Oil comes back to a model loader's brass tank through a pipe with a ring fitting, and this part connects that fitting to the tank's roof. The roof is 4.5 mm thick with a 7 mm hole; with its top face as datum the pipe's axis must lie 4.25 mm up, the ring fitting is 9 mm across and 5.5 mm thick, and it is clamped between 0.5 mm copper washers, 7.5 mm outside, by a hollow M5 bolt that reaches 5 mm below the lower washer. About 2.6 cm³/s flows through at low pressure, the oil filler's edge is 6.75 mm from the hole's axis, there are 27.5 mm of free height under the roof, and 200 are needed a year.

It has to seal to a brass tank for good, so it is brass too and is soft-soldered in. All its features are round, which makes it a quick lathe part.

The stem is 6.92 mm in the 7 mm hole, a gap that solder fills by itself. A 9 mm collar rests on the roof, sets the height and matches the ring fitting, with room to spare beside the filler.

In the collar a recess of 7.6 mm, 0.3 mm deep, keeps the copper washer central. Its floor is 1 mm above the roof; washer and half the fitting add 3.25 mm, which puts the pipe at 4.25 mm.

The M5 thread runs 6 mm deep for the 5 mm of bolt, and below it the 4.2 mm tapping hole goes on into the tank as the oil's way out. About 1 mm of wall is left round the thread. The stem is 22.5 mm long under the collar, so that it ends under the oil, 18 mm below the roof and 9.5 mm above the floor. One that ended 3.5 mm below the roof, just clear of the thread, would be 14.5 mm too short: with the air space that a tank needs, the oil would drop onto the surface and take air along to the pump.

The model, in FreeCAD:

```python
"""Return port."""

import FreeCAD as App
import Part
from FreeCAD import Vector

EDGE = 0.3
PORT_D = 7
PORT_BORE = 4.2
GALLERY_THREAD = 6
BANJO_D = 9
WASHER_SEAT = (7.6, 0.3)


def section(*corners):
    """The half section (radius, z) of a round piece."""
    points = [Vector(x, 0, z) for x, z in corners]
    return Part.Face(Part.makePolygon(points + points[:1]))


def tank_port(length, tip):
    """Its collar has a seat for the banjo's washer."""
    r, seat, top = PORT_D / 2 - 0.04, WASHER_SEAT[0] / 2, 1 + WASHER_SEAT[1]
    profile = section((PORT_BORE / 2, -length), *[(x, z - length) for x, z in tip], (r, 0), (BANJO_D / 2, 0), (BANJO_D / 2, top), (seat, top), (seat, 1), (2.5, 1),
                      (2.5, 1 - GALLERY_THREAD), (PORT_BORE / 2, 1 - GALLERY_THREAD))
    return profile.revolve(Vector(0, 0, 0), Vector(0, 0, 1), 360)


r = PORT_D / 2 - 0.04

result = tank_port(22.5, [(r - EDGE, 0), (r, EDGE)])  # long enough to end under the oil
Part.show(result)
```
